Sixteen sample pockets in one row, each 1.5 mm thick and ending 0.5 to 1.5 mm above the gel's underside, are to be formed by a comb that hangs in a casting tray while agarose at 60 °C sets round it to a depth of about 5 mm. The tray's sides are 200 mm apart inside and 219 mm outside, and rise 28.5 mm above its floor, with a pair of slots 3.3 mm wide whose bottoms are 16 mm above that floor; a stiffening channel 195 mm long, with a groove 3.1 mm wide and 9.4 mm deep, fits over the comb's top edge. The comb is lifted out by hand against the gel's slight suction, handled loose on the bench and washed in detergent and dilute bleach, and 400 are needed a year.

Pocket depth is set by the ears, not by the tray's floor, so the tips cannot pierce the gel. The ears' lower edges are 15 mm above the tips and land on slot bottoms 16 mm up, which leaves 1 mm of gel under each pocket.

The blade is routed from 3 mm polycarbonate. It is tougher than acrylic, which matters for thin teeth on a loose part, and 400 a year do not pay for a mould. The full 3 mm fits slot and channel; a blade 1.5 mm thick throughout would have 1.8 mm of play in the slots and lean. So only the lowest 13 mm is thinned to 1.5 mm, from one face.

Sixteen teeth, each 10.4 mm wide, stand 2 mm apart, which leaves 2 mm of gel between pockets and, with the comb centred, beside the end ones. They are 12 mm long, so the gaps end well above a 5 mm gel and it cannot close over them.

The model, in FreeCAD:

```python
"""Comb 16."""

import FreeCAD as App
import Part
from FreeCAD import Vector

SHEET = 9.5
GEL_W = 200
TRAY_W = GEL_W + 2 * SHEET
SIDE_H = 28.5
SLOT_DEPTH = 12.5
BLADE_T, BLADE_H, EAR_R = 3, 27, 2
TOOTH_T, TOOTH_L, TOOTH_GAP, TEETH_SPAN, TOOTH_CLEAR = 1.5, 12, 2, 198, 1
THINNED = TOOTH_L + 1
EAR_Y = SIDE_H - SLOT_DEPTH - TOOTH_CLEAR


def tooth_gaps(teeth):
    return [TEETH_SPAN * (i / teeth - 0.5) for i in range(1, teeth)]


def comb_blank():
    """A comb before its teeth are parted: the tips lie on y = 0."""
    ear_x = TRAY_W / 2
    tooth_x = (TEETH_SPAN - TOOTH_GAP) / 2
    points = [
        (-tooth_x, 0), (tooth_x, 0), (tooth_x, EAR_Y), (ear_x, EAR_Y),
        (ear_x, BLADE_H), (-ear_x, BLADE_H), (-ear_x, EAR_Y), (-tooth_x, EAR_Y),
    ]
    outline = Part.makePolygon([Vector(x, y, 0) for x, y in points + points[:1]])
    blank = Part.Face(outline).extrude(Vector(0, 0, BLADE_T))

    corners = []
    for e in blank.Edges:
        if e.BoundBox.ZLength < BLADE_T / 2:
            continue
        c = e.CenterOfMass
        at_top = abs(c.y - BLADE_H) < 0.01
        under_ear = abs(c.y - EAR_Y) < 0.01 and abs(c.x) < GEL_W / 2
        if at_top or under_ear:
            corners.append(e)
    return blank.makeFillet(EAR_R, corners)


teeth = 16

blade = comb_blank()
blade = blade.cut(Part.makeBox(TRAY_W, THINNED, BLADE_T, Vector(-TRAY_W / 2, 0, TOOTH_T)))

gap_r = TOOTH_GAP / 2
gaps = []
for x in tooth_gaps(teeth):
    gaps.append(Part.makeBox(TOOTH_GAP, TOOTH_L, BLADE_T, Vector(x - gap_r, -gap_r, 0)))
    gaps.append(Part.makeCylinder(gap_r, BLADE_T, Vector(x, TOOTH_L - gap_r, 0)))
blade = blade.cut(gaps)

result = blade.removeSplitter()
Part.show(result)
```
